A robot's head turns 45 degrees each way on this shaft. Datum is the top of the upper of two 6805 bearings (25 x 37 x 7 mm), whose middles are 53 mm apart; the shaft goes in from above.

Below them a gear with a 25 mm bore ends 79.5 mm under the datum and is held by an M5 set screw 67 mm under it. On top, a hub with a 25 mm socket 18.5 mm deep carries the head. The shaft ends 115 mm above the datum, and the hub's M5 set screw is 105 mm above it. Both set screws come in from the robot's back. A loose ring, 2 mm thick with a 25.6 mm bore, is held under the hub; its sleeve, with a 28.6 mm bore, hangs 24 mm down round the shaft. Between, the shaft passes a 30 mm hole.

The head's leads run through the middle, with plugs 12.6 mm across.

A guest may push the head with 70 N, 316 mm above the upper bearing's middle. The drive's peak is 6 N m. Yearly: 300.

The plugs set the bore. It is 18 mm, so a bush with a wall of 1.2 mm still leaves 15.6. The bearings set the outside at 25 mm, and what lies between must take the push: 70 x 316 mm = 22 N m at the upper bearing, about 20 MPa in a 25/18 mm ring. Aluminium 6061 is ample, and light. The shaft is turned from tube, with both seats in one chucking.

Coming from above, it has to slide through the upper bearing before it seats. So only 7 mm of its length is a press fit, at 25.01 mm; everything below is 24.96. That is 0.04 mm loose in the lower bearing, so retaining compound holds its inner ring. Above that seat it grows to 28 mm. This shoulder rests on the upper bearing and leaves 1 mm all round in the 30 mm hole, and 0.3 mm in the loose ring's sleeve, which turns with it.

The upper spigot is 20 mm long: 18 for the hub and 2 for the loose ring. Each set screw bears on a milled flat 11.5 mm from the axis, which stops it from slipping and leaves 2.5 mm of wall.

The part in FreeCAD (millimetres):

```python
"""Pan shaft. Hollow for the head's leads, with a flat for each set screw. z = 0 is its lower end, 79.5 mm under the brief's datum; +y is the robot's back."""

import FreeCAD as App
import Part
from FreeCAD import Vector

SHOULDER_Z = 1127
PLATE_T = 3
GIMBAL_Z = 1330
BEARING = (25, 28.8, 29.2, 37, 7)  # 6805: bore, inner ring, outer ring's bore, outside, width
PAN_H = 60
NECK_D, NECK_BORE, NECK_FLAT, NECK_TOP, SPIGOT_L = 28, 18, 11.5, -28, 18
GEAR_W = 8
HORN_FACE = 14.5
PRESS_FIT = 0.01
SHUTTER_T = 2
GEAR_H = HORN_FACE - PLATE_T + GEAR_W
NECK_L = GIMBAL_Z + NECK_TOP - SHOULDER_Z + GEAR_H
GEAR_HUB_H = GEAR_H - 3
NECK_SCREW_Z = (GEAR_HUB_H + GEAR_W) / 2, NECK_L - SPIGOT_L + 8


def turned(profile):
    """Revolves corners (radius, z) about z."""
    points = [Vector(r, 0, z) for r, z in profile]
    section = Part.Face(Part.makePolygon(points + points[:1]))
    return section.revolve(Vector(0, 0, 0), Vector(0, 0, 1), 360)


SEAT_R, NECK_SEAT = BEARING[0] / 2, GEAR_H + PAN_H
SHAFT_PROFILE = [(SEAT_R - 0.82, 0), (SEAT_R - 0.02, 0.8), (SEAT_R - 0.02, NECK_SEAT - BEARING[4] - 0.5), (SEAT_R + PRESS_FIT / 2, NECK_SEAT - BEARING[4]),
                 (SEAT_R + PRESS_FIT / 2, NECK_SEAT), (NECK_D / 2, NECK_SEAT),
                 (NECK_D / 2, NECK_L - SPIGOT_L - SHUTTER_T), (SEAT_R - 0.02, NECK_L - SPIGOT_L - SHUTTER_T), (SEAT_R - 0.02, NECK_L - 0.8), (SEAT_R - 0.82, NECK_L)]
FLAT_W = 8

shaft = turned([(NECK_BORE / 2, NECK_L), (NECK_BORE / 2, 0), *SHAFT_PROFILE])
for z in NECK_SCREW_Z:
    shaft = shaft.cut(Part.makeBox(NECK_D, 5, FLAT_W, Vector(-NECK_D / 2, NECK_FLAT, z - FLAT_W / 2)))

result = shaft
Part.show(result)
```
